Under each forewing of a life-size model locust lies a folded hindwing, which only has to look right and stay put. It is glued to the upright flank of a pedestal, flat from 16.2 to 22.4 mm behind the face, on a flat deck at height 10.4 mm that ends at 25 mm; the forewing's inside rises above it from 12.0 mm at the pedestal's front to 12.6 mm at the deck's end, and stays at 12.5 mm or higher back to 47 mm, and the abdomen's top behind the deck falls from 8.8 mm to under 6.7 mm from 43 mm on. The wing should reach to between 45 and 50 mm behind the face, and 80 a year are needed for both sides.

A folded fan seen edge-on can be flat, so I cut it by laser from tinted PET film 0.1 mm thick. Being flat, one shape serves left and right.

The front edge starts at 16.5 mm and is 1.2 mm high, from the deck up to 11.6 mm. That stays 0.4 mm under the forewing. The lower edge rests on the deck and gives 5.9 mm of glued length along the pedestal.

Behind the deck the fan deepens: its lower edge drops to 9 mm at 30 mm and to 7.8 mm at the tip, still above the abdomen. It ends at 47 mm, 4.2 mm deep, with both tip corners rounded to 1.6 mm.

The part in build123d (millimetres):

```python
"""Hindwing. Flat, as it is cut from film."""

from build123d import *

DECK_Z = 10.4  # flat deck under the wings
HINDWING, HINDWING_THICK, HINDWING_TIP_R = [(16.5, 11.6), (16.5, DECK_Z), (26, DECK_Z), (30, 9), (47, 7.8), (47, 12), (30, 12.4)], 0.1, 1.6  # folded fan

with BuildPart() as wing:
    with BuildSketch() as fan:
        Polygon(*HINDWING, align=None)
        fillet(fan.vertices().sort_by(Axis.X)[-2:], HINDWING_TIP_R)
    extrude(amount=HINDWING_THICK)

result = wing.part
```
